This part holds the drive of an orbital shaker: three upright cranks and a motor. Datum: orbit centre, underside z = 0.
- It rests on pillars at (±195, ±195) mm, M6.
- Crank housings at (0, −140), driven, and (±150, 70), idling: 40 mm spigot, flange on top, M5 threads at 28 mm radius, 90°, 210° and 330°. The idlers must float 0.5 mm each way until tightened.
- Each housing brings 214 N down to 88 N up.
- A mild-steel carrier links the cranks; warming by 25 K must not bind them.
- The driven crank's 131 mm pulley turns below z = −1.5.
- The motor's plate, 184 × 144, lies on top at (0, 38) and slides 12 mm each way in y; M6 screws at (±81, ±45) from its centre. Its fan, 136 across, turns at z = −1.3 to 4.7.
- Electronics stand behind y = 155, between x = ±155.
- Earth leads and two cable looms need fixing points.
- 1,000 a year.

Steel is chosen for its growth with heat. The carrier is steel, and an aluminium chassis would outgrow it by about 0.09 mm over the idlers' 300 mm for 25 K, which loads the cranks. A flat plate of 6.35 mm S235, laser-cut, needs no press tool.

With the driven crank's 214 N midway between pillars 390 mm apart, the section through its hole, about 118 mm wide, sees 214 × 390 / 4 / 793 = 26 N/mm².

All three spigot holes are 41 mm. The idlers' screw holes are 6 mm for M5, so their housings can move 0.5 mm each way. The driven housing is centred by countersunk screws instead, whose heads lie flush above the pulley.

The motor's opening is 142 × 166 mm: the fan keeps 3 mm at the sides over the full 24 mm of travel. Four slots let the motor's screws follow. Between x = ±170 the rear edge is cut back to y = 145 for the electronics. M4 threads take the earth leads, and paired holes the cable ties.

The part in build123d (millimetres):

```python
"""Chassis."""

from math import cos, radians, sin
from build123d import *

FEET = [(x, y) for x in (-195, 195) for y in (-195, 195)]
DRIVE_AT, IDLERS = (0, -140), [(-150, 70), (150, 70)]
AXES = [DRIVE_AT, *IDLERS]
CHASSIS = (430, 420)
CHASSIS_T = 6.35
CHASSIS_TIES, CHASSIS_EARTHS = {"motor tie": (-40, 133), "sensor tie": (58, 133)}, [(-85, 130), (-195, 165)]
SPIGOT_D = 40
FLANGE_R = 28
FLOAT = 1
CENTRES = 178
MOTOR_AT = (0, DRIVE_AT[1] + CENTRES)
PLATE_SCREWS = [(x, y) for x in (-81, 81) for y in (-45, 45)]
TAKE_UP = 12  # the motor's travel each way, ISO 155
FAN_R = 67
CLEAR = {3: 3.4, 4: 4.5, 5: 5.5, 6: 6.6}
SINK = {3: 6.72, 4: 8.96, 5: 11.2}
FLANGE_HOLES = [(FLANGE_R * cos(radians(a)), FLANGE_R * sin(radians(a))) for a in (90, 210, 330)]
DRIVE_SCREWS, IDLER_SCREWS = [[(x + a, y + b) for x, y in axes for a, b in FLANGE_HOLES] for axes in ([DRIVE_AT], IDLERS)]
PLATE_BOLTS = [(MOTOR_AT[0] + x, MOTOR_AT[1] + y) for x, y in PLATE_SCREWS]


def chassis_outline():
    with BuildSketch() as plate:
        Rectangle(*CHASSIS)
        with Locations((0, 145)):  # room for the main board
            Rectangle(340, 100, align=(Align.CENTER, Align.MIN), mode=Mode.SUBTRACT)
        fillet(plate.vertices(), 5)
        with Locations(MOTOR_AT):  # room for the fan wheel
            SlotCenterToCenter(2 * TAKE_UP, 2 * FAN_R + 8, rotation=90, mode=Mode.SUBTRACT)
        with Locations(*PLATE_BOLTS):  # slots to tension the belt
            SlotCenterToCenter(2 * TAKE_UP, CLEAR[6], rotation=90, mode=Mode.SUBTRACT)
        with Locations(*AXES):
            Circle((SPIGOT_D + FLOAT) / 2, mode=Mode.SUBTRACT)
        with Locations(*FEET):
            Circle(CLEAR[6] / 2, mode=Mode.SUBTRACT)
        with Locations(*CHASSIS_TIES.values()), GridLocations(13.5, 0, 2, 1):
            Circle(3.5, mode=Mode.SUBTRACT)
    return plate.sketch


with BuildPart() as chassis:
    extrude(chassis_outline(), CHASSIS_T)
    with Locations(*CHASSIS_EARTHS):
        Hole(2)
    with Locations(*IDLER_SCREWS):
        Hole((5 + FLOAT) / 2)
    with Locations(*[Location(at, (180, 0, 0)) for at in DRIVE_SCREWS]):
        CounterSinkHole(CLEAR[5] / 2, SINK[5] / 2, counter_sink_angle=90)

result = chassis.part
```
